A lifting arm turns by hand on a fixed upright spindle. Between the spindle's lower bearing and the stop ring beneath it there is a gap to fill, and a seal needs something to run on. Datum: the stop ring's top face, z up.

- The spindle is 35 mm in diameter and passes through.
- The stop ring has a hexagonal opening, 42.4 mm across flats and about 48 mm across its rounded corners.
- The bearing's inner ring, 35 mm in bore, rests at z = 17.
- A lip seal of 45 x 62 x 7 mm turns with the arm and sits from z = 4 to 11.
- The arm's underside sweeps round at z = 3.
- Thrust, with bearing preload: about 4 kN.
- Damp, dusty warehouses.
- 20 a year.

One turned sleeve does both jobs: it passes the thrust down and gives the seal its track. Rust would cut the lip, so I use stainless steel, and grade 303 because it turns easily.

The body is 45 mm across, to suit the seal. On the ring that diameter would bear only 1.3 mm beyond the hexagon's flats, and nothing at its corners. So the foot widens to 52 mm and bridges the whole opening. It bears on about 490 mm², which 4 kN loads to 8 MPa. The foot is 2 mm thick and clears the arm by 1 mm.

The length of 17 mm sets the arm's height over the ring, so the collar is faced to length after parting. A bore of 35.05 mm slides over the spindle. The taper at the top leads the seal on. A free lip is 1 to 2 mm tighter than its 45 mm shaft, so it is 43 to 44 mm across. A plain 0.5 mm chamfer would leave the end 44 mm across, and the lip could catch on the edge. So the taper is 1.5 mm deep and 3 mm long, with its edges rounded to 0.5 mm. The end is 42 mm across, and the taper starts at z = 14, clear of the seal.

The model, in build123d:

```python
"""Swivel collar."""

from build123d import *

ON = (Align.CENTER, Align.CENTER, Align.MIN)
G18 = 9.728  # air ports, ISO 228 G1/8
PITCH = {3: 0.5, 4: 0.7, 5: 0.8, 6: 1, 8: 1.25, 10: 1.5, 12: 1.75, 16: 1.5, 36: 1.5, G18: 0.907}  # M16 and M36 are fine threads
COUNTERSINK = 13.6  # takes ISO 10642 M6
LEAD = 0.5  # lead-in of seats and shaft ends


def stepped(start, *steps, lead=LEAD):
    """The (radius, z) outline of a shaft from steps of (diameter, z of its end), with every outer corner chamfered."""
    points, sizes = [], [0, *(d for d, _ in steps), 0]
    for k, (d, end) in enumerate(steps):
        low, high = (min(lead, max(d - other, 0) / 2) for other in (sizes[k], sizes[k + 2]))
        points += [(d / 2 - low, start), (d / 2, start + low), (d / 2, end - high), (d / 2 - high, end)]
        start = end
    return list(dict.fromkeys((round(r, 4), round(z, 4)) for r, z in points))


DECK_Z = 332.5
DECK_TUBE = (25, 2)
BASE = (720, 560, 10)
BASE_Z = DECK_Z + DECK_TUBE[0] / 2
POST_L = 425
POST_Z = BASE_Z + BASE[2]
TOP = (700, 450, 12)
TOP_Z = POST_Z + POST_L + TOP[2]
NECK_H = 44
SPINDLE_D = 35
RING_T = 10
FLOOR_Z = 849
FLOOR_T = 24
LOW_TAPER = (SPINDLE_D, 62, 18, 14)
HOUSING_Z = FLOOR_Z + FLOOR_T
LOW_SEAT = 8
COLLAR_D, COLLAR_H = 45, HOUSING_Z + LOW_SEAT - LOW_TAPER[2] - TOP_Z - NECK_H - RING_T
SEAL_TAPER = (1.5, 3)  # depth and length; it ends smaller than the seal's free lip
COLLAR = stepped(0, (52, 2), (COLLAR_D, COLLAR_H))[:-2] + [(COLLAR_D / 2, COLLAR_H - SEAL_TAPER[1]), (COLLAR_D / 2 - SEAL_TAPER[0], COLLAR_H)]
COLLAR_BORE = SPINDLE_D + 0.05


def drill(bores):
    """Sinks the holes into the part being built. Blind threads and seats are drilled deeper than they are finished."""
    for b in bores:
        with Locations(Plane(b.at, z_dir=b.along).location):
            Cylinder(b.d / 2, b.depth, align=ON, mode=Mode.SUBTRACT)
            if b.blind and b.kind in ("tap", "ream"):
                Cylinder(pilot_d(b) / 2, pilot_depth(b), align=ON, mode=Mode.SUBTRACT)
            if b.kind == "countersink":
                Cone(COUNTERSINK / 2, 1, COUNTERSINK / 2 - 1, align=ON, mode=Mode.SUBTRACT)
            if b.kind == "ream":
                Cone(b.d / 2 + LEAD, b.d / 2 - LEAD, 2 * LEAD, align=ON, mode=Mode.SUBTRACT)


def pilot_d(b):
    return round((b.d - {"tap": PITCH.get(b.d), "ream": 0.2 if b.d < 10 else 0.3}.get(b.kind, 0)) * 20) / 20


def pilot_depth(b):
    return b.depth + (3 * PITCH[b.d] if b.kind == "tap" else 1 if b.kind == "ream" else 0)


def outline(points, radius=0, plane=Plane.XY):
    with BuildSketch(plane) as sketch:
        with BuildLine():
            Polyline(*dict.fromkeys(points), close=True)
        make_face()
        if radius:
            fillet(sketch.vertices(), radius)
    return sketch.sketch


profile = COLLAR
bores = ()
bore = COLLAR_BORE

with BuildPart() as piece:
    revolve(outline([(bore / 2, profile[0][1]), *profile, (bore / 2, profile[-1][1])], plane=Plane.XZ), Axis.Z)
    taper = piece.faces().filter_by(GeomType.CONE).sort_by(Axis.Z)[-1]
    fillet(taper.edges().filter_by(GeomType.CIRCLE), LEAD)  # no sharp edge meets the lip
    drill(bores)

result = piece.part
```
